A theodolite's telescope, about 1 kg, lies in two open vees on brass collars 31 mm across. Over each collar a hinged strap keeps it there when the instrument is tilted or carried. Measured from the telescope's axis, the vee's two ears hold 2.5 mm pins at 19.8 mm to each side and 3 mm up. One pin is the hinge; the other is drawn out to open the strap. Each ear is slotted 3.2 mm wide, down to 1.2 mm below the axis. The strap must not scratch the collar, and it has to press it down lightly through a cork pad 8 mm wide and 3 mm thick, which works best squeezed by about a quarter. 80 a year.

All the fits lie in one plane, so the strap is a flat profile cut from 3 mm C260 plate. That runs in the 3.2 mm slots with 0.1 mm each side. It is tumbled to take off sharp edges, then lacquered.

The arch has an inside radius of 16 mm, which stands 0.5 mm off the collar, so only cork touches it. Its outside radius is 21.5 mm. At the top a recess 8 mm wide goes 2.3 mm up from the collar's surface. The 3 mm pad in it is squeezed by 0.7 mm, close to a quarter, and 3.7 mm of brass remains above. The cork's push also loads the pins, which keeps the loose one from sliding out.

Both ends are round lugs of 3.8 mm radius with 2.6 mm holes, leaving 2.5 mm of metal round each pin. They end 0.8 mm below the axis, 0.4 mm clear of the slot's floor, so the strap can swing.

The model, in CadQuery:

```python
"""Clip."""

import cadquery as cq

PLATE = 3
LUG_Y = 19.8
LUG_Z = 3
LUG_R = 3.8
PIN_HOLE = 2.6
CLIP_R = 21.5
PAD_W = 8
PAD_DEEP = 2.3
COLLAR_D = 31

pad_top = COLLAR_D / 2 + PAD_DEEP
lugs = [(LUG_Y, LUG_Z), (-LUG_Y, LUG_Z)]

result = (
    cq.Workplane("XY")
    .circle(CLIP_R)
    .circle(COLLAR_D / 2 + 0.5)
    .extrude(PLATE / 2, both=True)
    .moveTo(0, LUG_Z - 30 / 2)
    .rect(50, 30)
    .extrude(PLATE / 2, both=True, combine="cut")
    .moveTo(0, pad_top / 2)
    .rect(PAD_W, pad_top)
    .extrude(PLATE / 2, both=True, combine="cut")
    .pushPoints(lugs)
    .circle(LUG_R)
    .extrude(PLATE / 2, both=True)
    .pushPoints(lugs)
    .circle(PIN_HOLE / 2)
    .extrude(PLATE / 2, both=True, combine="cut")
)
```
